Design the pinion that drives a CNC cutter's axis along a straight rack of module 1, 20 degrees, 10 mm wide. It sits on a reducer shaft 14 mm in diameter and 40 long, with a 5 mm key between 16 and 38 mm from the reducer's face; the rack's middle lies 50 mm from that face, and the reducer's height can be set to suit the pinion. The shaft gives 3.8 N m at speed and 7.2 N m at starting, the axis needs 100 N, dust is always present, and 600 pinions are made a year.

The keyway decides the number of teeth. It reaches 9.3 mm from the axis, and twenty teeth have a root radius of only 8.75, so the keyway would cut through. Thirty teeth have a root radius of 13.75 and leave over 4 mm of rim. On the 15 mm pitch radius, 3.8 N m gives 253 N, well above the 100 needed.

The rack lies beyond the shaft's end, so the 12 mm toothed part sits at the end of a 42 mm long body and its hub grips the shaft. The hub is 26 mm in diameter, just under the root circle, so the hob runs out over it. An M5 set screw, a quarter turn from the key, holds the pinion endwise.

At starting, 480 N on a 10 mm face bends the teeth at about 134 N/mm², which C45 bears. The teeth are induction hardened against dust.

CAD program (build123d, mm):

```python
"""Pinion. It stands on its hub's end: z = 0 lies 14 from the reducer's face, and the teeth are at the top."""

from math import acos, cos, pi, radians, sin, tan
from typing import NamedTuple
from build123d import *

MODULE, PRESSURE_ANGLE, BACKLASH = 1, 20, 0.08  # off rack and pinion each: the mesh bears 0.22 of height error
TOOTH_PITCH = pi * MODULE
PINION_TEETH, PINION_W, PINION_L, HUB_D = 30, 12, 42, 26
PINION_R = MODULE * PINION_TEETH / 2
OUTPUT_D = 14
KEY_W = 5
KEYWAY_TO = 9.3
Y = Vector(0, 1, 0)
UP = (Align.CENTER, Align.CENTER, Align.MIN)
DOWN = (Align.CENTER, Align.CENTER, Align.MAX)
CUT = Mode.SUBTRACT
PITCH = {3: 0.5, 4: 0.7, 5: 0.8, 6: 1, 8: 1.25, 10: 1}  # M10 is the fine thread
LEAD_IN = 0.4  # chamfer of holes of kind ream or bore; the pinion has none


class Holes(NamedTuple):
    """Equal holes that start at points on a face whose outward normal is `out`."""

    at: list
    out: Vector
    d: float
    depth: float
    kind: str = "drill"  # or tap, ream, bore
    blind: bool = False
    sink: float = 0
    counterbore: tuple = ()
    fine: float = 0

    @property
    def pitch(self):
        return self.fine or PITCH[self.d]

    @property
    def drilled(self):
        """How deep the drill goes: a blind thread has room for the tap's lead."""
        return self.depth + (2.5 * self.pitch if self.kind == "tap" and self.blind else 0)

    @property
    def drill_d(self):
        return core(self.d, self.fine) if self.kind == "tap" else self.d - 0.2 if self.kind == "ream" else self.d

    @property
    def mouth(self):
        """The countersink, or the lead-in of a fitted bore."""
        return self.sink or (self.d + 2 * LEAD_IN if self.kind in ("ream", "bore") else 0)

    def seats(self, lift=0.0):
        """A place at each hole, `lift` above the face, with z pointing out."""
        return [Plane(Vector(p) + self.out * lift, z_dir=self.out).location for p in self.at]


PINION_TAP = Holes([(0, HUB_D / 2, 13)], Y, 5, HUB_D / 2 - 5, "tap")


def drill(*patterns):
    """Cuts holes into the piece that is being built."""
    for holes in patterns:
        with Locations(*holes.seats()):
            Cylinder(holes.d / 2, holes.depth, align=DOWN, mode=CUT)
            if holes.drilled > holes.depth:
                Cylinder(holes.drill_d / 2, holes.drilled, align=DOWN, mode=CUT)
            if holes.mouth:
                Cone(holes.d / 2, holes.mouth / 2, (holes.mouth - holes.d) / 2, align=DOWN, mode=CUT)
            if holes.counterbore:
                Cylinder(holes.counterbore[0] / 2, holes.counterbore[1], align=DOWN, mode=CUT)


def core(thread, fine=0):
    """The tap drill."""
    return round(thread - (fine or PITCH[thread]) + 0.01, 1)


def round_bar(d, z0, z1, mode=Mode.ADD):
    """A cylinder on the z axis of the piece that is being built."""
    with Locations((0, 0, z0)):
        Cylinder(d / 2, z1 - z0, align=UP, mode=mode)


def rims(part, *heights):
    """The round edges at these heights."""
    return [e for e in part.edges().filter_by(GeomType.CIRCLE) if any(abs(e.center().Z - z) < 1e-4 for z in heights)]


base, root, tip = PINION_R * cos(radians(PRESSURE_ANGLE)), PINION_R - 1.25 * MODULE, PINION_R + MODULE

def flank(r, tooth, side):
    """The involute's point at radius r."""
    rolled = [tan(a) - a for a in (radians(PRESSURE_ANGLE), acos(min(base / r, 1)))]
    angle = 2 * pi * tooth / PINION_TEETH + side * ((TOOTH_PITCH / 2 - BACKLASH) / (2 * PINION_R) + rolled[0] - rolled[1])
    return r * cos(angle), r * sin(angle)

with BuildPart() as pinion:
    Cylinder(HUB_D / 2, PINION_L, align=UP)
    with BuildSketch(Plane.XY.offset(PINION_L - PINION_W)):
        with BuildLine():
            for k in range(PINION_TEETH):
                ThreePointArc(*[flank(r, k, -1) for r in (base, PINION_R, tip)])
                RadiusArc(flank(tip, k, -1), flank(tip, k, 1), -tip)
                ThreePointArc(*[flank(r, k, 1) for r in (tip, PINION_R, base)])
                Polyline(flank(base, k, 1), flank(root, k, 1), flank(root, k + 1, -1), flank(base, k + 1, -1))
        make_face()
    extrude(amount=PINION_W)
    round_bar(OUTPUT_D, 0, PINION_L, CUT)
    chamfer(rims(pinion, 0), 0.5)
    with Locations((KEYWAY_TO / 2, 0)):
        Box(KEYWAY_TO, KEY_W, PINION_L, align=UP, mode=CUT)
    drill(PINION_TAP)

result = pinion.part
```
